Spray guns bolt to this flange at the end of a painting robot's wrist. Depths run back from the tool face.

- Gun bracket: a 50 mm spigot up to 12 mm long, eight M5 on a 66 mm circle, and a 5 mm pin on the same circle, midway between two screws.
- A fixed ring surrounds the flange from 10 to 20 mm deep. Its seal needs a 76 mm track between 11 and 16 mm.
- A bearing 70 × 86 × 8 sits tight on the flange, 20 to 28 mm deep.
- The driving bevel gear fits over the rear end with a 70 mm recess whose floor is at 32 mm, and clamps the bearing. It has six M3 and two 4 mm pins on a 50 mm circle, the pins at 90° to the tool's pin and midway between screws.
- Hoses pass through; the gear's bore is 40 mm.
- A zeroing gauge's 3 mm pin enters from the side, 5 mm behind the face and 83.1° anticlockwise from the tool's pin, seen from the front.

The load is 13 kg, with 65 N m of torque and 32 N m of tilt. Paint and solvent reach it. 200 a year.

Everything here is round and must run true to one axis, so the flange is turned from C45 tube. The seal's track is hardened and ground, because a lip with paint dust under it wears soft steel.

From the front there are three steps. The rim is 80 mm across and 9 mm thick, which leaves 1 mm to the fixed ring. The 76 mm track follows, and its rear edge is the bearing's shoulder. Then comes the 70 mm journal. It ends at 31.8 mm, 0.2 mm short of the gear's recess, so the gear clamps the bearing.

The mouth is 50 mm across and 14 mm deep, more than the bracket's spigot, and tapers to the 40 mm bore so that hoses don't catch. The M5 threads are 10 mm deep, with 4.5 mm of steel outside them in the rim and 2.5 mm at their ends, under the track.

At the gear, two spring pins take 65 / 0.025 = 2.6 kN between them, and the M3 screws only clamp.

The model, in CadQuery:

```python
"""Tool flange. z runs forward along its axis from 65 mm behind the tool face, so a depth d is at z = 65 - d; the tool's pin is on +x."""

import math
import cadquery as cq

FLANGE_FACE = 65  # height of the tool face
PRESS = 0.014
SHIM = 0.5
LEAD = 0.5  # lead-in chamfer
PITCH = {3: 0.5, 5: 0.8}
TAP_DRILL = {3: 2.5, 5: 4.2}
DRILL_POINT = 140
JIG_POINT = 118

J6_BEARING_BORE, J6_BEARING_WIDTH = 70, 8
J6_SEAL_BORE = 76
INNER_BEVEL_TEETH = 26
J6_SEAT = 37
GEAR_PILOT, CLAMP_GAP = 3.5, 0.2  # depth of the bevel gear's recess; the flange ends so far short of its floor
BEVEL_PIN = (4, 12)
PIN_DEPTH = 6
GAUGE_HOLE = (3, 5)  # each wrist axis is at zero when a gauge's two pins enter a hole on either side of its seam
WRIST_BORE = 40
J6_RING_TOP = 55
TOOL_FLANGE, TOOL_MOUTH, TOOL_CIRCLE = 80, 50, 66
INNER_BEVEL_CIRCLE = 50


def polar(radius, angle):
    return radius * math.cos(math.radians(angle)), radius * math.sin(math.radians(angle))


def circle_of(count, diameter, start=0.0):
    return [polar(diameter / 2, start + 360 * k / count) for k in range(count)]


def turned(profile):
    """A round piece from the (r, z) corners of its half section."""
    return cq.Workplane("XZ").polyline(profile).close().revolve(360, (0, 0, 0), (0, 1, 0))


def placed(tool, plane, points):
    return cq.Workplane(plane).pushPoints(points).eachpoint(lambda loc: tool.val().moved(loc), True)


def holes(plane, points, d, depth, point=DRILL_POINT):
    """Like holes, drilled into a plane whose normal points out of the metal."""
    r = d / 2
    tip = r / math.tan(math.radians(point / 2))
    return placed(turned([(0, 0.5), (r, 0.5), (r, -depth), (0, -depth - tip)]), plane, points)


def tapped(plane, points, size, thread):
    r, mouth = TAP_DRILL[size] / 2, size / 2
    depth = thread + 2.5 * PITCH[size]
    tip = r / math.tan(math.radians(DRILL_POINT / 2))
    side = [(0, 0.5), (mouth, 0.5), (mouth, -thread), (r, -thread), (r, -depth), (0, -depth - tip)]
    return placed(turned(side), plane, points)


INNER_BEVEL_SCREWS = circle_of(6, INNER_BEVEL_CIRCLE)
INNER_BEVEL_PINS = circle_of(2, INNER_BEVEL_CIRCLE, 90)
BORE_R = WRIST_BORE / 2
FLANGE_TIP = J6_SEAT - SHIM - GEAR_PILOT + CLAMP_GAP
J6_TRACK = (J6_SEAT + J6_BEARING_WIDTH, J6_RING_TOP + 1)

journal_r = (J6_BEARING_BORE + PRESS) / 2
seal_r = J6_SEAL_BORE / 2
flange_r = TOOL_FLANGE / 2
mouth_r = TOOL_MOUTH / 2

rear = cq.Plane(origin=(0, 0, FLANGE_TIP), xDir=(1, 0, 0), normal=(0, 0, -1))
face = cq.Plane(origin=(0, 0, FLANGE_FACE), xDir=(1, 0, 0), normal=(0, 0, 1))
gauge_angle = 90 - 180 / INNER_BEVEL_TEETH
gauge = cq.Plane(
    origin=(*polar(flange_r, gauge_angle), FLANGE_FACE - 5),
    xDir=(0, 0, 1),
    normal=(*polar(1, gauge_angle), 0),
)

# tool face: eight M5 and a pin hole round a 50 H7 mouth
result = (
    turned([
        (BORE_R, FLANGE_TIP),
        (journal_r - LEAD, FLANGE_TIP),
        (journal_r, FLANGE_TIP + LEAD),
        (journal_r, J6_TRACK[0]),
        (seal_r - LEAD, J6_TRACK[0]),
        (seal_r, J6_TRACK[0] + LEAD),
        (seal_r, J6_TRACK[1]),
        (flange_r, J6_TRACK[1]),
        (flange_r, FLANGE_FACE - 1),
        (flange_r - 1, FLANGE_FACE),
        (mouth_r + LEAD, FLANGE_FACE),
        (mouth_r, FLANGE_FACE - LEAD),
        (mouth_r, FLANGE_FACE - 14),
        (BORE_R, FLANGE_FACE - 17),
    ])
    # In the flange's rear end: threads that hold the gear on, and holes for the spring pins that take its torque.
    .cut(tapped(rear, INNER_BEVEL_SCREWS, 3, 8))
    .cut(holes(rear, INNER_BEVEL_PINS, BEVEL_PIN[0], PIN_DEPTH + 1))
    .cut(tapped(face, circle_of(8, TOOL_CIRCLE, 22.5), 5, 10))
    .cut(holes(face, [(TOOL_CIRCLE / 2, 0)], 5, 9))
    .cut(holes(gauge, [(0, 0)], *GAUGE_HOLE, point=JIG_POINT))
)
```
